The fast stage of our wheel gearbox has three planets, and this piece carries them round and turns a sun gear for the next stage.

The planets run on 6 mm pins, 22.5 mm from the axle and 120° apart. A thin ring ties the pins' far ends; this piece must hold the near ends square. The sun gear comes in from the inboard side. Its end has 30 module 1 teeth cut down to 30.04 mm and 5 mm long, then a 32 mm shoulder.

The piece turns in a fixed 56 mm recess, with 5.2 mm between the planets' thrust washers and a plastic thrust ring. The washers ride along on its pins, so what stops it the other way is a second such ring, 0.2 mm beyond the thin ring when this piece stands midway. It must float there and let the gears centre it. Peak torque is 22 N m, up to 569 rpm, reversing, in grease. One per wheel, 2,000 a year.

A flat disc does the job, so it is turned in 42CrMo4, with its pin holes reamed in one set-up and the centre broached.

It is 5 mm thick. That leaves 0.2 mm to the thrust ring in the room given, which with the 0.2 mm beyond the thin ring makes 0.4 mm of end play, and it matches the sun's 5 mm spline. At 55 mm diameter it clears the recess by 0.5 mm all round, so the gears centre it and not the wall.

Each pin pushes with 22 / 0.0225 / 3 = 326 N. The holes are 5.98 mm, a 0.02 mm press over the whole thickness, and 2 mm of metal remains outside them.

The bore is 28.2 mm with 30 tooth spaces broached out to 30.0 mm. The sun's shortened teeth press into these by 0.04 mm on the diameter, and the interlocking teeth still carry the torque if the press ever slips.

CAD program (CadQuery, mm):

```python
"""First carrier."""

from math import acos, cos, degrees, pi, radians, sin, tan
import cadquery as cq


def polar(r, angle):
    return r * cos(radians(angle)), r * sin(radians(angle))


PRESS = 0.02
MODULE = 1
PRESSURE_ANGLE = 20
SUN1_TEETH = 18
PLANET1_TEETH = 27
SUN2_TEETH = 30
PLANET_ANGLES = (0, 120, 240)
ORBIT1 = MODULE * (SUN1_TEETH + PLANET1_TEETH) / 2
PIN1_SPOTS = [polar(ORBIT1, a) for a in PLANET_ANGLES]
PIN1_D = 6
CARRIER1_D, CARRIER1_T = 55, 5
SPLINE_D = 30
SPLINE_BORE = 28.2
EDGE = 0.3


def gear_outline(teeth, root_d, outer_d):
    """Involute teeth between two diameters, the first on +x."""
    pressure = radians(PRESSURE_ANGLE)
    base, root, tip = MODULE * teeth / 2 * cos(pressure), root_d / 2, outer_d / 2

    def half_angle(r):
        roll = acos(min(base / r, 1))
        return degrees(pi / 2 / teeth + tan(pressure) - pressure - tan(roll) + roll)

    foot = max(base, root)
    flank = (foot + tip) / 2
    step = 360 / teeth
    outline = cq.Workplane("XY").moveTo(*polar(root, -half_angle(foot)))
    for middle in (k * step for k in range(teeth)):
        outline = (
            outline
            .lineTo(*polar(foot, middle - half_angle(foot)))
            .threePointArc(polar(flank, middle - half_angle(flank)), polar(tip, middle - half_angle(tip)))
            .threePointArc(polar(tip, middle), polar(tip, middle + half_angle(tip)))
            .threePointArc(polar(flank, middle + half_angle(flank)), polar(foot, middle + half_angle(foot)))
            .lineTo(*polar(root, middle + half_angle(foot)))
            .threePointArc(polar(root, middle + step / 2), polar(root, middle + step - half_angle(foot)))
        )
    return outline.close()


spline_broach = gear_outline(SUN2_TEETH, SPLINE_BORE - 0.2, SPLINE_D).extrude(CARRIER1_T)

# planet pins
pin_holes = cq.Workplane("XY").pushPoints(PIN1_SPOTS).circle((PIN1_D - PRESS) / 2).extrude(CARRIER1_T)

result = (
    cq.Workplane("XY")
    .circle(CARRIER1_D / 2)
    .circle(SPLINE_BORE / 2)
    .extrude(CARRIER1_T)
    .edges("%CIRCLE")
    .chamfer(EDGE)
    .cut(spline_broach)
    .cut(pin_holes)
)
```
